Four status lamps on a drone's lamp board shine through one smoked window, and each must light only its own quarter. Taking the board's top below the window's centre as datum, the lamps stand on a grid of 5.4 mm across by 4.8 mm along; the window is 13 x 11.6 x 0.5 mm, its underside 6.05 mm up and sloping 4° down toward the tail, in a shell recess of 13.2 x 11.8 mm. Nothing else holds the window up against the shell's lip. Build rate: 200,000 a year.

Since something must both part the lamps and prop the window, I use one block with four wells, trapped between board and window. It needs no fixing of its own.

Black ABS stops the light at a wall of 1 mm, and it moulds simply: the outside draws upward and one core forms all four wells from below.

The outline is 13.1 x 11.7 mm at the foot and tapers upward, so it slips into the recess with about 0.1 mm a side. The wells are 5 x 4.3 mm there, centred 6 and 5.3 mm apart, and each lamp stands well inside its own. They narrow slightly toward the window for draft, which only thickens the walls between them.

The top is cut at the window's 4° slope. It backs the window all round and along the cross between the wells. The block's height, the window's thickness and the height of the shell's lip can each be out by some 0.05 mm, or 0.15 mm in all. If the block stood on the board itself and ended 0.03 mm under the window, the window might lie 0.18 mm loose and rattle, or the block stand 0.12 mm too tall and bend the board. So I end its foot 0.5 mm above the board, and have a soft black foam 0.8 mm thick, cut to the foot's shape, stuck under it. The foam has 0.38 to 0.68 mm of room, so it always presses the window up, and it keeps light from passing under the walls.

The block can also go in back to front, as its outline and wells fit both ways. Its tall edge then stands 0.8 mm too high under the window's low one, which is more than the foam's room. A groove 1 mm wide at the top and 0.4 mm deep, up the whole of the face toward the nose, shows the fitter which way it goes. It lies at the end of the middle wall, so it doesn't thin the walls between the lamps, and it widens upward to draw with the outside.

The model, in CadQuery:

```python
"""Light baffle."""

import math
import cadquery as cq

DRAFT = 0.7
GAP = 0.1  # between mouldings that only lie side by side
PANEL_Y, PANEL_Z, PANEL_TILT = 18.5, 37.1, 4
PANEL_W = 12
PANEL_L = 10.6
PANEL_LIP = 0.55
SHEET_T = 0.5
PANEL_LAP = 0.5  # the window reaches so far under the frame's lip
WINDOW_W = PANEL_W + 2 * PANEL_LAP
WINDOW_L = PANEL_L + 2 * PANEL_LAP
LAMP_T = 0.8
LAMP_Z = 29.2
LAMP_TOP = LAMP_Z + LAMP_T
BAFFLE_WALL = 1
FOAM_ROOM = 0.5  # left under the foot for a soft black foam 0.8 thick, which is stuck to it
MARK_W, MARK_DEPTH = 1, 0.4  # the groove that marks the face toward the nose


def lamp_wells():
    pitch = [(size - BAFFLE_WALL) / 2 for size in (WINDOW_W, WINDOW_L)]
    return (
        cq.Workplane("XY", origin=(0, PANEL_Y, LAMP_TOP))
        .rarray(*pitch, 2, 2)
        .rect(pitch[0] - BAFFLE_WALL, pitch[1] - BAFFLE_WALL)
        .extrude(PANEL_Z - LAMP_TOP, taper=DRAFT)
    )


def mark_groove(face):
    height = PANEL_Z - LAMP_TOP
    draft = 2 * height * math.tan(math.radians(DRAFT))
    # The groove widens upward, to draw with the outside; the face leans in by 0.08 on its way up
    y0, y1 = face - 1, face + MARK_DEPTH + 0.08
    return (
        cq.Workplane("XY", origin=(0, (y0 + y1) / 2, LAMP_TOP))
        .rect(MARK_W - draft, y1 - y0 - draft)
        .workplane(offset=height)
        .rect(MARK_W, y1 - y0)
        .loft(ruled=True)
    )


def make_light_baffle():
    """Four wells that keep the lamps apart. It stands on the lamp board by its foam, which presses the window up against the shell's lip.
    The board's top below the window's centre is at (0, PANEL_Y, LAMP_TOP); y points to the tail."""
    foot, face = LAMP_TOP + FOAM_ROOM, PANEL_Y - (WINDOW_L + GAP) / 2
    outline = cq.Sketch().rect(WINDOW_W + GAP, WINDOW_L + GAP).vertices().fillet(1)
    above_window = (
        cq.Workplane("XY", origin=(0, PANEL_Y, PANEL_Z - (PANEL_LIP + SHEET_T + 0.03)))
        .transformed(rotate=(-PANEL_TILT, 0, 0))
        .rect(2 * WINDOW_W, 2 * WINDOW_L)
        .extrude(5)
    )
    return (
        cq.Workplane("XY", origin=(0, PANEL_Y, foot))
        .placeSketch(outline)
        .extrude(PANEL_Z - foot, taper=DRAFT)
        .cut(above_window)
        .cut(lamp_wells())
        .cut(mark_groove(face))
    )


result = make_light_baffle()
```
